- Shows on a dial whether a high-voltage switch is closed, open or earthed, and lets a padlock hold it there.
- Datum: the switch shaft's axis; zero is straight up.
- The shaft ends in a 14 mm square, 5.7 long, in front of a round shoulder of 19.9. An M6 screw with a 22 mm washer closes it off.
- This part also keeps the dial and the pieces behind it on the shaft.
- The dial has 11 mm holes at a radius of 62, at 0, 60 and 120°.
- Another shaft's end stands out of the dial near the 120° place, its near side 102 from the axis.
- Someone may force the switch while it is padlocked: 400 N at 375 mm on its 420 mm lever, or 150 N·m.
- One of a station's two switches is fused. Its trip must be free to turn the shaft from closed to open at any time.
- Must be readable from 2 m. Two per station, 300 a year.

The square is 5.7 long, so a 6 mm plate stands 0.3 proud of it, and the screw clamps the plate itself against the shoulder. It can't rattle, and it holds back everything behind it.

The square hole is 14.2. A padlock hole of 11 at radius 62 matches those in the dial. Forcing the switch puts 150 / 0.062 = 2.4 kN on the shackle; beside the square this bends the blade with about 175 MPa even without the fan described below, and S235 yields at 235. The sides of the square hole bear about 270 MPa, so they may bruise a little, but they hold.

On the fused switch a padlock at closed would also hold the shaft against the trip, and a blown fuse could not open the switch. The dial's designer is asked to leave the 11 mm hole at 0° out of that switch's dial. That alone is not enough: while the switch is closed, a padlock hung in a bare hole at 60° would stop a plain blade some 15° short of open. The pointer therefore has a fan on its clockwise side, out to radius 70 and 130° round from its middle line, which at closed covers the holes at 60° and 120°. A fan of 70° would cover only the first, and would run into a padlock in the second some 13° short of open. With that dial, the fused switch locks only at open and earthed. The other switch takes the same pointer, and still locks in all three places. The fan stays 32 clear of the neighbouring shaft, and is painted grey over the yellow coat so that only the blade shows yellow.

The blade is 32 wide at its tail, narrows to 24, and ends in a blunt point at radius 79. That is well past the dial's holes and 23 short of the neighbouring shaft. It is laser-cut S235, powder-coated yellow to be seen.

CAD program (build123d, mm):

```python
"""Position pointer. Lies in line with the moving contacts, and keeps dial, hub, cam and disc on the shaft."""

import math
from build123d import *

TIP_SQUARE = 14
POINTER_T = 6
DIAL_R = 62
DIAL_HOLE = 11
DIAL_RIM = 12
FAN_R = 70
FAN_TURN = 130  # past the dial's last hole while the switch is closed
FAN_ARC = 120
FAN_CORNER = 5
X, Y, Z = Vector(1, 0, 0), Vector(0, 1, 0), Vector(0, 0, 1)
CUT = Mode.SUBTRACT


def about(size, middle=0):
    """The two ends of a size that lies evenly about its middle."""
    return middle - size / 2, middle + size / 2


def outline(points):
    """A closed sketch through (u, v) corners; (u, v, radius) is a rounded one."""
    spots, corners = [Vector(*p[:2]) for p in points], []
    for k, (point, at) in enumerate(zip(points, spots)):
        back, on = (spots[k - 1] - at).normalized(), (spots[(k + 1) % len(spots)] - at).normalized()
        radius, half = point[2] if len(point) > 2 else 0, math.radians(back.get_angle(on)) / 2
        reach = radius / math.tan(half)
        corners.append([at + back * reach, at + (back + on).normalized() * (radius / math.sin(half) - radius), at + on * reach] if radius else [at])
    sides = [Edge.make_line(a[-1], b[0]) for a, b in zip(corners[-1:] + corners, corners) if (b[0] - a[-1]).length > 1e-6]
    with BuildSketch() as sketch:
        make_face(sides + [Edge.make_three_point_arc(*corner) for corner in corners if len(corner) > 1])
    return sketch.sketch


def prism(sketch, axis, ends, mode=Mode.ADD):
    """Extrudes a sketch between two ends along X (drawn in y, z), Y (in x, z) or Z (in x, y)."""
    plane = Plane.YZ if axis == X else Plane.XZ if axis == Y else Plane.XY
    extrude(Pos(axis * ends[0]) * plane.location * sketch, ends[1] - ends[0], dir=axis, mode=mode)


def block(xs, ys, zs, mode=Mode.ADD):
    with Locations((sum(xs) / 2, sum(ys) / 2, sum(zs) / 2)):
        Box(*(abs(b - a) for a, b in (xs, ys, zs)), mode=mode)


def bosses(d, starts, along, length, mode=Mode.ADD):
    with Locations(*(Plane(start, z_dir=along) for start in starts)):
        Cylinder(d / 2, length, align=(Align.CENTER, Align.CENTER, Align.MIN), mode=mode)


def holes(d, starts, along, depth):
    if starts:
        bosses(d, starts, along, depth, CUT)


def bearing(radius, degrees):
    """A point in (x, z), from its radius and its degrees from the top toward +x."""
    return radius * math.sin(math.radians(degrees)), radius * math.cos(math.radians(degrees))


def fan():
    """Keeps padlocks out of the dial's holes ahead of the blade. Its rim is an arc about the shaft, then runs straight to a rounded corner."""
    half, rest = FAN_ARC / 2, FAN_TURN - FAN_ARC
    tip, crown = (bearing(FAN_R / math.cos(math.radians(turn)), at) for turn, at in ((rest, FAN_TURN), (half, half)))
    return outline([(0, 0), (*tip, FAN_CORNER), (*crown, FAN_R), (0, FAN_R)])


with BuildPart() as piece:
    prism(outline([(-16, -24, 4), (16, -24, 4), (DIAL_RIM, DIAL_R + 5, 6), (0, DIAL_R + 18, 3), (-DIAL_RIM, DIAL_R + 5, 6)]), Y, (-POINTER_T, 0))
    prism(fan(), Y, (-POINTER_T, 0))
    block(about(TIP_SQUARE + 0.2), (-POINTER_T, 0), about(TIP_SQUARE + 0.2), CUT)
    holes(DIAL_HOLE, [Z * DIAL_R], -Y, POINTER_T)

result = piece.part
```
